- Seats the bearing of a robot's rotating tool flange on the front of its tilting wrist. Bearing, seal cap and flange are to be built up on the bench and fitted as one unit.
- Datum: the wrist centre, x forward along the flange's axis.
- Wrist: front face at x 68 with a centring bore 88 × 3. It has M3 threads on a 107 circle at a 22.5° pitch, but at three neighbouring places of the sixteen its side is flat, 51 from the flange's axis, and leaves no metal for them.
- Bearing: crossed roller, 70 × 100 × 13, rear face at x 71. Its inner ring is 79 outside, its outer ring 91 inside. A gear's neck of 76 turns through the middle.
- Seal cap: lies on the bearing's front face and clamps the outer ring; sixteen 3.4 holes on the same 107 circle.
- The wrist is 118 wide here, and nothing should stand out beyond it. Only over the flat must the unit overhang; there the wrist case, past which the wrist tilts, lies 58 from the flange's axis.
- Load: 20 kg with its centre at x 200, doubled in motion.
- Oil inside, coolant outside. 2,000 a year.

A 100 mm bearing inside a 118 mm wrist leaves little for a wall. With an outside of 114 mm the wall is 7 mm thick, and a 3.4 mm screw hole leaves 1.8 mm on either side. That calls for steel: C45, turned, drilled and blackened. Over the wrist's flat the housing reaches 57 mm from the axis and passes the wrist case with 1 mm to spare.

A 2.5 mm spigot of 87.96 mm centres the ring in the wrist's bore. The 3 mm floor behind the bearing has an 84 mm bore. It supports the outer ring over the full 4.5 mm of its face and stays clear of the turning inner ring and gear neck.

The bearing's seat is 12.85 mm deep, so the 13 mm ring stands 0.15 proud and the cap clamps it. Anaerobic flange sealant fills the gap that this leaves between cap and housing, and also closes the joint at the wrist's face.

Thirteen holes pass long screws through to the wrist. The three over the wrist's flat are threaded from the front for short ones. Those three also hold the cap on while the unit is built on the bench.

At the wrist's face the load is 2 × 20 × 9.81 × 0.132 ≈ 52 N m. That is roughly 210 N on the worst of the thirteen M3 screws, the ones beside the gap at the flat.

CAD program (CadQuery, mm):

```python
"""J6 bearing housing."""

import math
import cadquery as cq

LEAD_IN = 0.4
PLAY = 0.04
CLAMP_GAP = 0.15  # a seat or journal is this much shorter than the ring that is clamped on it
PITCH = 0.5
CLEARANCE = 3.4
DRILL_POINT = math.tan(math.radians(20)) / 2  # the 140 degree point's height, in diameters

RING_FRONT = 68
J6_BEARING = (70, 100, 13)
J6_BEARING_X = 71
J6_RING_D = 114
J6_SPIGOT = 88
J6_PCD = 107
J6_CAP_X = J6_BEARING_X + J6_BEARING[2]

bore = 84 / 2
spigot = (J6_SPIGOT - PLAY) / 2
ring = J6_RING_D / 2
seat = J6_BEARING[1] / 2
front = RING_FRONT - 2.5
back = J6_CAP_X - CLAMP_GAP

# the ring, with a chamfer on each outside corner
housing = (
    cq.Workplane("XY")
    .polyline([
        (front + LEAD_IN, bore), (front, bore + LEAD_IN),
        (front, spigot - LEAD_IN), (front + LEAD_IN, spigot),
        (RING_FRONT, spigot),
        (RING_FRONT, ring - LEAD_IN), (RING_FRONT + LEAD_IN, ring),
        (back - LEAD_IN, ring), (back, ring - LEAD_IN),
        (back, seat + LEAD_IN), (back - LEAD_IN, seat),
        (J6_BEARING_X, seat),
        (J6_BEARING_X, bore + LEAD_IN), (J6_BEARING_X - LEAD_IN, bore),
    ])
    .close()
    .revolve(360, (0, 0), (1, 0))
)

# clearance holes for the cap bolts
cap_face = cq.Workplane("YZ", origin=(J6_CAP_X, 0, 0))
cap_holes = cap_face.polarArray(J6_PCD / 2, -135, 270, 13).circle(CLEARANCE / 2).extrude(-16.5)

# tapped holes for the short bolts
thread_d, thread_depth = 3, 8
pilot_d, pilot_depth = thread_d - PITCH, thread_depth + 2 * PITCH
tap = (
    cq.Workplane("XZ")
    .polyline([
        (0, -pilot_depth - DRILL_POINT * pilot_d),
        (pilot_d / 2, -pilot_depth),
        (pilot_d / 2, -thread_depth),
        (thread_d / 2, -thread_depth),
        (thread_d / 2, 0),
        (0, 0),
    ])
    .close()
    .revolve(360, (0, 0), (0, 1))
    .val()
)
short_holes = cap_face.polarArray(J6_PCD / 2, 157.5, 45, 3).eachpoint(
    lambda loc: tap.moved(loc), useLocalCoordinates=True
)

result = housing.cut(cap_holes).cut(short_holes)
```
